- What it does: passes a thumb's push from a small drone's roof to a switch on the circuit board inside.
- Datum, in mm: z from the ground, y along the craft, x 0 on its centreline.
- Switch: top at z 50.3, y −37.2; clicks at 2.6 N after 0.25 of travel.
- Roof: z 64.4 over the switch, gently arched. Its opening is a 12.4 hole at y −37.2 with a neck 8 wide that runs forward to y −45.3.
- Mounting: a flat pad under the roof at z 61.4, from y −58 to −53, with a 1.6 peg pointing down at y −55.5.
- It must sit flush, return by itself, not rattle and never hold the switch down.

A loose button would need a guide and a spring. This one brings its own spring: a tab 6.2 mm wide and 1.1 mm thick, cemented over the peg and bending between the pad and the button. It is a single ABS moulding, parted under the tab.

The visible part follows the keyhole opening with a 0.7 mm gap all round, and its top follows the roof's arch. It is hollow, with walls of about 1.1 mm, so the face doesn't sink, except in the middle: there the solid plunger's root, 2.7 mm thick, will draw a shallow dimple. To keep the face smooth, the plunger must become a cross of ribs, 0.6 mm thick at the root, before the mould is cut.

A 2.4 mm plunger reaches down to z 50.6. That leaves 0.3 mm over the switch, so the button can't hold it down at rest. To click, the plunger moves 0.3 + 0.25 = 0.55 mm at about 16 mm from the pad, or 2°. The tab bends over some 8 mm, most sharply at the pad, where I estimate a surface strain of 0.4 %. ABS stands that for many presses.

The model, in build123d:

```python
"""Power button. Flush with the roof, on a springy tab; its plunger reaches down to the switch."""

import math
from functools import cache
from build123d import *

WALL = 1.0
DRAFT = 2
BODY_DRAFT = 1
RIB_DRAFT = 0.6
NOSE = (19.6, -106.8)
TAIL_ROOT = (16.6, 46.8)
CROWN_Y, CROWN_Z, ROOF_RADIUS = -15, 65, 420
DECK_HALF_NOSE, DECK_HALF_TAIL, FACET_ANGLE = 18.7, 16.6, 28
TAIL_ANGLE = 20
GROOVE_Y = -45.3
BUTTON_Y, BUTTON_D, BUTTON_NECK, BUTTON_GAP = -37.2, 11, 6.6, 0.7
BUTTON_TAB_Z = 61.4
BUTTON_WALL = 1.1
BUTTON_PIN_Y = -55.5
PLUNGER_D = 2.4
PEG_D = 1.6
BOARD_SIZE = (42, 58, 0.8)
BOARD_Z = 40
BOARD_TOP = BOARD_Z + BOARD_SIZE[2]
SWITCH_HEIGHT = 9.5
SWITCH_GAP = 0.3


def tan(degrees):
    return math.tan(math.radians(degrees))


def both_sides(half):
    """An outline that is symmetric about the y axis, from its +x half."""
    return [*half, *((-x, y) for x, y in reversed(half))]


def oblong(x0, x1, y0, y1):
    return [(x0, y0), (x1, y0), (x1, y1), (x0, y1)]


def inset(outline, by):
    """An anticlockwise outline moved inward, its corners kept sharp."""
    moved = []
    for a, b, c in zip([outline[-1], *outline], outline, [*outline[1:], outline[0]]):
        m, n = (Vector(p[1] - q[1], q[0] - p[0]).normalized() for p, q in ((a, b), (b, c)))
        corner = Vector(b) + (m + n) * (by / (1 + m.dot(n)))
        moved.append((corner.X, corner.Y))
    return moved


def facet(*corners):
    return Face(Wire.make_polygon(corners))


def prism(outline, *levels):
    """An outline lofted through levels (z, inset), with plane walls."""
    rims = [[(x, y, z) for x, y in inset(outline, by)] for z, by in levels]
    walls = [facet(a[k - 1], a[k], b[k], b[k - 1]) for a, b in zip(rims, rims[1:]) for k in range(len(outline))]
    return Solid(Shell([facet(*rims[0]), *walls, facet(*rims[-1])]))


def drafted(outline, z0, z1, draft=DRAFT, by=0):
    """An outline extruded from z0 to z1; it narrows on the way, or widens if draft is negative."""
    return prism(outline, (z0, by), (z1, by + abs(z1 - z0) * tan(draft)))


def turned(rows, x=0, y=0):
    """A solid of revolution through rows (r, z) about an upright axis."""
    profile = facet(*((x + r, y, z) for r, z in [(0, rows[0][1]), *rows, (0, rows[-1][1])]))
    return Solid.revolve(profile, 360, Axis((x, y, 0), (0, 0, 1)))


def post(d, z0, z1, x=0, y=0, draft=RIB_DRAFT):
    """A round boss or core pin, d across at its tip z1, that widens toward its root z0."""
    return turned([(d / 2 + abs(z1 - z0) * tan(draft), z0), (d / 2, z1)], x, y)


def rib(x0, x1, y0, y1, z0, z1, draft=RIB_DRAFT):
    """A rib or steel blade with this plan at its tip z1, that widens toward its root z0."""
    return drafted(oblong(x0, x1, y0, y1), z1, z0, -draft)


def across_x(profile, half=60):
    """A (y, z) profile extruded to both sides."""
    return Solid.extrude(facet(*((-half, y, z) for y, z in profile)), (2 * half, 0, 0))


def roof_height(y):
    return CROWN_Z - (y - CROWN_Y) ** 2 / (2 * ROOF_RADIUS)


@cache
def under_roof(by=0):
    """All that lies under the arched, faceted roof and the sloping tail; by: depth under the skin."""
    sections = []
    for y in (-115, -20, 75):
        half = DECK_HALF_TAIL + (DECK_HALF_NOSE - DECK_HALF_TAIL) * (TAIL_ROOT[1] - y) / (TAIL_ROOT[1] - NOSE[1]) - by / 4
        top = roof_height(y) - by
        sections.append(Wire.make_polygon([(x, y, z) for x, z in both_sides([(45, 20), (45, top - (45 - half) * tan(FACET_ANGLE)), (half, top)])]))
    crease = roof_height(TAIL_ROOT[1]) - 1.06 * by
    slope = [(TAIL_ROOT[1] + run, crease - run * tan(TAIL_ANGLE)) for run in (-20, 40)]
    return Solid.make_loft(sections).cut(across_x([*slope, (slope[1][0], 80), (slope[0][0], 80)]))


def keyhole(grow, end, z0, z1, draft=0):
    """The power button's outline at z1: a disc on a neck that runs forward to end."""
    return post(BUTTON_D + 2 * grow, z0, z1, 0, BUTTON_Y, draft).fuse(rib(-BUTTON_NECK / 2 - grow, BUTTON_NECK / 2 + grow, end, BUTTON_Y, z0, z1, draft))


def button_hollow():
    return keyhole(-BUTTON_WALL - 0.05, GROOVE_Y + BUTTON_GAP + BUTTON_WALL + 0.1, BUTTON_TAB_Z - 2, CROWN_Z, BODY_DRAFT) & under_roof(BUTTON_WALL)


under = BUTTON_TAB_Z - BUTTON_WALL
with BuildPart() as button:
    add(keyhole(0, GROOVE_Y + BUTTON_GAP, under, CROWN_Z, BODY_DRAFT) & under_roof())
    with BuildSketch(Plane.XY.offset(under)):
        with Locations((0, BUTTON_PIN_Y - 3)):
            Rectangle(BUTTON_NECK - 0.4, GROOVE_Y + 1 - BUTTON_PIN_Y + 3, align=(Align.CENTER, Align.MIN))
        with Locations((0, BUTTON_PIN_Y)):
            Circle(PEG_D / 2 + 0.06, mode=Mode.SUBTRACT)
    extrude(amount=BUTTON_WALL)
    add(button_hollow(), mode=Mode.SUBTRACT)
    add(post(PLUNGER_D, roof_height(BUTTON_Y) - WALL / 2, BOARD_TOP + SWITCH_HEIGHT + SWITCH_GAP, 0, BUTTON_Y))

result = button.part
```
